- Visible cover between the tiles and the handle's bell on a shower hose outlet. It must meet the tiles although the valve body may stand 0 to 2.5 mm off them.
- Distances run from the body's wall end, where the cover's back edge lies before it is slid back.
- Front guide: the body's Ø29 nose, from 38.5 to 45.5.
- Back support: a rubber disc with a Ø58.9 bead at 2.5, to be gripped with 0.6 mm of squeeze on the diameter.
- A Ø24.4 hose nut passes out downwards, its axis at 25. It is the stop for the cover: 2.5 mm of travel back, 0.5 mm forwards.
- The bell's rim is at 42, Ø61 outside and Ø53.6 inside. No works may show between cover and rim at any setting.
- Polished, wet, cleaned daily.
- Yearly need: 12,000.

A thin round cup with a bright surface suits deep drawing, so the sleeve is drawn from 1 mm brass C260 strip, pierced, flanged, polished and nickel plated. The bead's squeeze sets the bore at 58.3 mm and so the outside at 60.3 mm, just under the bell's rim.

The front face lies at 41 mm, 1 mm short of the bell. A step 47 mm across stands another 7 mm forwards, inside the rim. With the sleeve fully back the step still reaches 45.5 mm, 3.5 mm past the rim at 42. Only a line of sight tilted forwards by more than about 37° gets past it, and that line meets the tiles within 55 mm of the cover, where a head has no room. A 4 mm step would overlap the rim by only 0.5 mm: a line tilted by more than about 5° would clear it and show the nose to an eye close to the tiles.

The step's front, at 48 mm, lies beyond the nose's end at 45.5. So the edge of its 29.3 mm hole is turned back into a collar, which runs on the nose with 0.15 mm a side. The collar ends at 43 mm, 5 mm behind the step's front. With the sleeve 0.5 mm forwards it still holds 2 mm of the nose, and with the sleeve fully back it ends at 40.5 mm, 2 mm short of the nose's root.

The port is a slot 25.4 mm wide and 27.4 mm long. Its ends lie at 12.3 and 39.7 mm and meet the nut at the two limits of travel. The front end cuts into the 3 mm corner radius, where a punch has no flat wall to work on, so the port is milled.

The model, in CadQuery:

```python
"""Sleeve."""

import cadquery as cq

SLEEVE_D, SLEEVE_L, SLEEVE_T, SLEEVE_R, OUTLET_AT = 60.3, 41, 1, 3, 25
SLEEVE_TRAVEL, PORT_PLAY = 2.5, 0.5  # sleeve and disc slide back to the wall by more than one turn of the inlet thread
RING_D, RING_H, RING_R, SLEEVE_HOLE = 47, 7, 2, 29.3  # a step inside the bell, which covers the gap when the sleeve is slid back
GUIDE_L = 5  # the hole's edge is turned back to run on the nose, which ends short of the step's front
SLEEVE_OUTSIDE = [(SLEEVE_D / 2, SLEEVE_L, SLEEVE_R), (RING_D / 2, SLEEVE_L, RING_R - SLEEVE_T), (RING_D / 2, SLEEVE_L + RING_H, RING_R)]
SLEEVE_INSIDE = [(r - SLEEVE_T, z - SLEEVE_T, radius - side * SLEEVE_T) for (r, z, radius), side in zip(SLEEVE_OUTSIDE, (1, -1, 1))]
NUT_D = 24.4
SLEEVE_PORT, PORT_STRETCH = NUT_D + 2 * PORT_PLAY, SLEEVE_TRAVEL - PORT_PLAY  # the port's ends stop the sleeve on the nut


def section(*corners):
    """A half section through corners (r, z), or (r, z, radius) where it is rounded."""
    points = [corner[:2] for corner in corners]
    sketch = cq.Sketch().polygon(points + points[:1])
    for r, z, radius in (corner for corner in corners if len(corner) == 3):
        sketch = sketch.reset().vertices(cq.selectors.NearestToPointSelector((r, z, 0))).fillet(radius)
    return sketch.reset()


r, hole, front = SLEEVE_D / 2, SLEEVE_HOLE / 2, SLEEVE_L + RING_H
sleeve = (
    cq.Workplane("XZ")
    .placeSketch(section(
        (r, 0), *SLEEVE_OUTSIDE, (hole, front, RING_R), (hole, front - GUIDE_L), (hole + SLEEVE_T, front - GUIDE_L),
        (hole + SLEEVE_T, front - SLEEVE_T, RING_R - SLEEVE_T), *SLEEVE_INSIDE[::-1], (r - SLEEVE_T, 0)))
    .revolve(360, (0, 0, 0), (0, 1, 0))
)
port = (  # oblong port for adapter and hose nut
    cq.Workplane("XZ", origin=(0, 0, OUTLET_AT + PORT_STRETCH / 2))
    .slot2D(PORT_STRETCH + SLEEVE_PORT, SLEEVE_PORT, 90)
    .extrude(SLEEVE_D)
)

result = sleeve.cut(port)
```
